A breaker is racked with a folding crank that is stowed, straightened, inside its cradle. This is the crank's far end, which drives the racking screw.

In use it plugs into the screw's hexagon socket, 8 mm across flats and 12 deep, whose mouth lies 18 mm behind the front cover at connected and 78 mm at disconnected. The crank's arm must swing clear of that cover. The torque is at most 8 N m.

The other end hinges on the arm: 4 mm thick, 11 wide, with a round end and a 4.1 mm eye. A 4 × 10 pin and a 0.5 mm wave washer go with it. The arm must fold 90° either way and stop there.

Stowed, with y counted from the cradle's front, the hinge pin is at y 104. The crank passes a 12.4 mm hole on its way in. Behind it a 25 mm shaft crosses, its foremost line at y 203.5. Indoors, bare hands; 20,000 a year.

The stowage hole limits this piece to 12 mm round, and the cross shaft limits its length. It ends at y 202, 1.5 mm short of that shaft, and is 103.5 long. In use this puts the hinge pin 86 mm in front of the socket, so even at disconnected, where the cover has come 60 mm forward, the arm sweeps 86 − 78 − 5.5 = 2.5 mm clear of it.

It is turned from C45 bar, with a hexagon milled on the end: 7.9 across flats for the 8 mm socket, and 12 long to fill it. Taken as a 7.9 mm round, the hexagon sees 16 × 8000/(π × 7.9³) = 83 MPa at 8 N m. The fork's cheeks also carry that torque and have to be tested.

The fork's slot is 4.6 wide, for the 4 mm arm and the squeezed wave washer, whose friction keeps the crank straight. Its floor lies 5.6 mm from the pin. The arm's flank is 5.5 from it, so the folded arm comes to rest square on the floor. The pin is pressed into both cheeks and stays below the surface.

The model, in CadQuery:

```python
"""Crank shaft, as stowed. Z is the brief's y, from the cradle's front to the rear."""

from math import cos, pi, sin

import cadquery as cq

DOWEL_FIT = 0.02  # a dowel's hole is reamed so much under
CRANK_KNEES = (34, 104)
CRANK_END = 202
CRANK_D, CRANK_ARM, CRANK_KEY, SOCKET_DEPTH = 12, (11, 4), 8, 12


def hexagon(across_flats):
    radius = across_flats / 2 / cos(pi / 6)
    return [(radius * cos(i * pi / 3), radius * sin(i * pi / 3)) for i in range(6)]


def stepped(*steps, start=0, edge=0.3):
    """A turned piece along Z: (diameter, length) for each step, with both ends chamfered."""
    profile, z = [], start
    for diameter, length in steps:
        profile += [(diameter / 2, z), (diameter / 2, z + length)]
        z += length
    first, last = profile[0][0], profile[-1][0]
    corners = [(0, start), (first - edge, start), (first, start + edge), *profile[1:-1], (last, z - edge), (last - edge, z), (0, z)]
    return cq.Workplane("XZ").polyline(corners).close().revolve(360, (0, 0), (0, 1))


FORK_SLOT, FORK_FLOOR = CRANK_ARM[1] + 0.6, CRANK_ARM[0] / 2 + 0.1  # the floor, so far from the pin, stops the arm square

knee = CRANK_KNEES[1]
start, shoulder = knee - 5.5, CRANK_END - SOCKET_DEPTH

shaft = stepped((CRANK_D, shoulder - start), (9.5, SOCKET_DEPTH), start=start, edge=0.8)

around_key = (
    cq.Workplane("XY", origin=(0, 0, shoulder))
    .circle(CRANK_D / 2 + 1)
    .polyline(hexagon(CRANK_KEY - 0.1))
    .close()
    .extrude(SOCKET_DEPTH)
)
fork_slot = (
    cq.Workplane("XY", origin=(0, 0, knee - CRANK_D))
    .rect(FORK_SLOT, CRANK_D + 2)
    .extrude(CRANK_D + FORK_FLOOR)
)
pin_hole = (
    cq.Workplane("YZ", origin=(0, 0, knee))
    .circle((4 - DOWEL_FIT) / 2)
    .extrude(CRANK_D, both=True)
)

result = shaft.cut(around_key).cut(fork_slot).cut(pin_hole)
```
